We need the weatherproof body of a camera pod that hangs on the end of a tilting shaft. The datum is the shaft's axis at the pod's inner wall: x outward, y up, z along the view.

- The shaft is 20 mm in diameter and brings the cables in. Its hub lies inside the pod, flat on the inner wall, 60 mm across, with four M4 threads on a 48 mm circle, at 45° to the vertical, screwed from outside with sealing screws.
- The camera or lamp looks out at x = 68, y = 0. It is up to 82 mm across at the front and reaches 120 mm back; its holder is 32 mm wide and goes down to y = −58.
- Flat caps close both ends on rubber gaskets. They follow your outline and need M4 threads at the corners.
- A sunshade takes two M4 screws in the outer wall at y = 12, z = ±76, with no leak.

The same piece must serve left and right. Payload 1 kg, rain and sun. Room: 135 mm outward, 80 mm up and down. 240 a year.

The section is constant from end to end, so I extrude it in 6063-T6. One modest die replaces much milling or welding, and there are no seams to leak.

It is 126 mm wide, 152 high at the inner wall and 120 at the outer, with 3 mm walls. The holder's lower corner at x = 84 still clears the sloping floor, by about 4 mm. The length of 210 mm takes the camera and its plugs.

The die also forms a 12 mm port in each corner. Drilled and tapped M4, 12 mm deep at both ends, these take the cap screws inside the gasket's outline. A rib reaching 12 mm in from the outer face keeps the sunshade's threads blind. A second makes the section symmetrical, so caps fit either end. Turned round, the tube serves left and right.

The inner wall has a 21 mm hole for the shaft and four of 4.5 mm for the hub. Powder coating follows.

CAD program (build123d, mm):

```python
"""Pod tube."""

import math
from functools import cache
from build123d import *

PITCH = {3: 0.5, 4: 0.7, 5: 0.8, 6: 1, 8: 1.25}  # ISO 261 coarse
CORE = {3: 2.5, 4: 3.3, 5: 4.2, 6: 5, 8: 6.8}
CLEAR = {3: 3.4, 4: 4.5, 5: 5.5, 6: 6.6, 8: 9}  # ISO 273 medium
B6004 = (20, 42, 12)
POD_W = 126
POD_HALF_IN = 76
POD_HALF_OUT = 60
POD_R = 16
POD_X = 105
POD_WALL = 3
PORT_D = 12
PORT_IN = 9
POD_FILLET = 3.5
POD_HUB_PCD = 48
HOOD_SCREW = (76, 12)
HOOD_RIB = 12  # keeps the holes for its screws blind


def circle_of(d, count, start=0):
    return [(d / 2 * math.cos(a), d / 2 * math.sin(a)) for a in (math.radians(start + 360 * k / count) for k in range(count))]


def rounded(*corners):
    """A face through (x, y) corners; a third number rounds that corner."""
    face = Face(Wire.make_polygon([c[:2] for c in corners]))
    for x, y, radius in (c for c in corners if len(c) > 2):
        face = face.fillet_2d(radius, [face.vertices().sort_by_distance((x, y, 0))[0]])
    return face if face.normal_at().Z > 0 else -face


def pin(d, low, high, mode=Mode.ADD):
    """A cylinder between two heights, at each place in hand."""
    with Locations((0, 0, low)):
        Cylinder(d / 2, high - low, align=(Align.CENTER, Align.CENTER, Align.MIN), mode=mode)


def bore(d, depth):
    pin(d, -depth, 0, Mode.SUBTRACT)


def tapped(d, depth):
    """A blind thread, with its core hole two pitches deeper."""
    bore(d, depth)
    bore(CORE[d], depth + 2 * PITCH[d])


def facing(origin, way):
    """A place whose z points out of a face."""
    return Plane(origin, z_dir=way).location


POD_LEAN = (POD_HALF_IN - POD_HALF_OUT) / POD_W
POD_PORTS = [(x, side * (POD_HALF_IN - POD_LEAN * x - PORT_IN)) for x in (PORT_IN, POD_W - PORT_IN) for side in (-1, 1)]
POD_HUB_SCREWS = circle_of(POD_HUB_PCD, 4, 45)


def pod_half(x, inset):
    return POD_HALF_IN - POD_LEAN * x - inset * math.hypot(1, POD_LEAN)


def pod_outline(inset=0):
    return rounded(*[(x, side * pod_half(x, inset), POD_R - inset) for x, side in ((inset, -1), (POD_W - inset, -1), (POD_W - inset, 1), (inset, 1))])


@cache
def pod_room():
    """The hollow of the extrusion, less its four screw ports and the ribs for the hood's screws."""
    with BuildSketch() as room:
        add(pod_outline(POD_WALL))
        with Locations(*POD_PORTS):
            Circle(PORT_D / 2, mode=Mode.SUBTRACT)
        with Locations((POD_W, HOOD_SCREW[1]), (POD_W, -HOOD_SCREW[1])):
            RectangleRounded(2 * HOOD_RIB, 10, 2, mode=Mode.SUBTRACT)
        offset(amount=-POD_FILLET)
        offset(amount=POD_FILLET)
    return room.sketch


@cache
def make_pod_tube():
    with BuildPart() as tube_:
        extrude(pod_outline(), POD_X, both=True)
        extrude(pod_room(), POD_X, both=True, mode=Mode.SUBTRACT)
        with Locations(*[facing((x, y, way * POD_X), (0, 0, way)) for x, y in POD_PORTS for way in (-1, 1)]):
            tapped(4, 12)
        with Locations(facing((0, 0, 0), (-1, 0, 0))):
            bore(B6004[0] + 1, POD_WALL)
            with Locations(*POD_HUB_SCREWS):
                bore(CLEAR[4], POD_WALL)
        with Locations(*[facing((POD_W, HOOD_SCREW[1], way * HOOD_SCREW[0]), (1, 0, 0)) for way in (-1, 1)]):
            tapped(4, 8)
    return tube_.part


result = make_pod_tube()
```
